- We need something to hold a battery box above the chips on a small robot's circuit board, and to hide its two leads and plug.
- Datum: on the board's top, midway between two motors; x to the rear, y across.
- Box above: underside from x = -20 to 37. The box is 35.6 wide, but its long lower edges are rounded by 2.5, which leaves a flat 30.4 wide. Leads drop from it at x = -17.4 to -12.8, y = 2.5 to 9.5.
- M2 bolts go through box and board at (-10, 4.7) and (30, 0). Locating holes of 1.3 mm in the board: (-17.75, -6) and (33, 17.15).
- Socket on the board: 4.8 high, 5.9 wide, x = -0.5 to 7.2; the plug enters from the front.
- Motor mounts reach in to y = ±16.3 over x = ±6.6. Contacts up to 3.6 high stand beside them, at x = ±3 to ±5.6, from y = ±7.2 outwards.
- A 9 mm square sounder at (28.8, 10) must be heard.
- A hand presses on the box with 50 N. Indoor use, 10,000 a year.

The socket sets the height: 4.8 mm plus 0.4 clear makes 5.2. A tray, open below, spans the chips at that height, and ABS with 1.3 mm walls is ample. The box's flat stops short of the side walls, but the end walls under it alone stand on about 55 mm², so 50 N gives 0.9 MPa.

The roof has a well cut through it over the socket and forward to where the leads drop. Plug and leads are laid in from above, and the box then covers them. The well steps round the front bolt's boss. Both bosses run from roof to board, so the bolts clamp solid plastic and don't bow the roof.

Each side is cut back to y = 15.3 round the motor mounts, and a rib at x = 0, between the contacts, props the roof beside each cut. The rear wall opens over 9 mm for the sounder. Two 1.1 mm pegs place the tray while the box goes on. Draft is 0.6° on the outer walls, and everything forms between two mould halves.

CAD program (build123d, mm):

```python
"""Battery seat. A low tray, open below, that lifts the box over the board's chips and hides its leads and plug."""

import math
from build123d import *

DRAFT = 0.6
LEFT, RIGHT = -1, 1
SIDES = (LEFT, RIGHT)
PEG_H = 1.5
SCREW_HOLE = 2.4
BOSS_D = 4.6
MOTOR_Y = 25.6
FACE_OUT = 7.8
BACK_T = 1.5
NOTCH_HALF, NOTCH_Y = 9.3, MOTOR_Y - FACE_OUT - BACK_T
SEAT_FRONT, SEAT_REAR, SEAT_H, SEAT_WALL, SEAT_GAP = -18.4, 36.4, 5.2, 1.3, 4
SOUNDER_AT, SOUNDER_W = (28.8, 10), 9
SEAT_RIB_T, SEAT_RIB_Y = 1.1, (7, 11.4)
SEAT_WELL = [(-15.4, 8), (-12.6, 8), (-12.6, 2), (-7.5, 2), (-7.5, 5), (7.7, 5), (7.7, -6.5), (-15.4, -6.5)]  # for leads and plug
BOX_HALF = 17.8
SEAT_PEGS, SEAT_PEG_D = [(SEAT_FRONT + SEAT_WALL / 2, -6), (33, BOX_HALF - SEAT_WALL / 2)], 1.1
BOX_BOLTS = [(-10, 4.7), (30, 0)]
CELL_PITCH = 11


def rect(x0, x1, y0, y1, radius=0):
    with BuildSketch() as plan:
        with Locations(((x0 + x1) / 2, (y0 + y1) / 2)):
            Rectangle(abs(x1 - x0), abs(y1 - y0))
        if radius:
            fillet(plan.vertices(), radius)
    return plan.sketch


def disc(diameter, *places):
    with BuildSketch() as plan:
        with Locations(*(places or [(0, 0)])):
            Circle(diameter / 2)
    return plan.sketch


def shape(points):
    turn = sum(a[0] * b[1] - a[1] * b[0] for a, b in zip(points, [*points[1:], points[0]]))
    with BuildSketch() as plan:
        Polygon(*(points if turn > 0 else points[::-1]), align=None)
    return plan.sketch


def prism(sketch, start, end, taper=0, plane=Plane.XY, mode=Mode.ADD):
    """Extrudes a sketch from one level of a plane to another, narrowing by the taper."""
    base, way = plane.offset(start), plane.z_dir * math.copysign(1, end - start)
    for face in (base * sketch).faces():
        with BuildPart() as feature:
            extrude(face, abs(end - start), dir=way)
            if taper:
                draft([f for f in feature.faces() if abs(f.normal_at().dot(way)) < 0.5], Plane(base.origin, z_dir=way), taper)
        add(feature.part, mode=mode)


def at_level(edges, z, axis=Axis.Z):
    """The edges that lie wholly at one level."""
    ends = lambda e: [axis.direction.dot(e.position_at(t)) for t in (0, 0.5, 1)]
    return [e for e in edges if all(abs(v - z) < 0.01 for v in ends(e))]


def seat_plan(inset):
    return rect(SEAT_FRONT + inset, SEAT_REAR - inset, -BOX_HALF + inset, BOX_HALF - inset, 0.6 if inset else 1)


with BuildSketch() as well:
    add(shape(SEAT_WELL))
    fillet(well.vertices(), 1)
with BuildPart() as seat:
    prism(seat_plan(0), 0, SEAT_H, DRAFT)
    fillet(at_level(seat.edges(), SEAT_H), 0.5)
    prism(seat_plan(SEAT_WALL), 0, SEAT_H - SEAT_WALL, DRAFT, mode=Mode.SUBTRACT)
    fillet(at_level(seat.edges(), SEAT_H - SEAT_WALL), 0.4)
    for y in (0, CELL_PITCH):  # two gaps in the front wall, each with a lintel behind it
        prism(rect(SEAT_FRONT + 1, SEAT_WELL[0][0], y - SEAT_GAP, y + SEAT_GAP), SEAT_H - SEAT_WALL, SEAT_H / 2 - 0.4, DRAFT)
        prism(rect(SEAT_FRONT - 1, SEAT_FRONT + SEAT_WALL + 0.2, y - SEAT_GAP / 2, y + SEAT_GAP / 2), SEAT_H, 0, 1, mode=Mode.SUBTRACT)
    for side in SIDES:  # room for the motor mounts, and between each pair of contacts a rib that props the roof
        prism(rect(-NOTCH_HALF, NOTCH_HALF, side * (NOTCH_Y - 1), side * (BOX_HALF + 2), 1), SEAT_H, 0, 1, mode=Mode.SUBTRACT)
        prism(rect(-SEAT_RIB_T / 2, SEAT_RIB_T / 2, side * SEAT_RIB_Y[0], side * SEAT_RIB_Y[1]), SEAT_H - SEAT_WALL, 0, DRAFT)
    y = SOUNDER_AT[1]  # a mouth for the sounder
    prism(rect(SEAT_REAR - 2.5, SEAT_REAR + 1, y - SOUNDER_W / 2, y + SOUNDER_W / 2), SEAT_H, 0, 1, mode=Mode.SUBTRACT)
    # a well in which plug and leads are laid from above, bosses for the box's bolts, and two pegs
    prism(well.sketch, SEAT_H, SEAT_H - SEAT_WALL, mode=Mode.SUBTRACT)
    prism(disc(BOSS_D, *BOX_BOLTS), SEAT_H - SEAT_WALL, 0, DRAFT)
    prism(disc(SCREW_HOLE, *BOX_BOLTS), SEAT_H, 0, mode=Mode.SUBTRACT)
    prism(disc(SEAT_PEG_D, *SEAT_PEGS), 0, -PEG_H)
    chamfer(at_level(seat.edges(), -PEG_H), 0.3)

result = seat.part
```
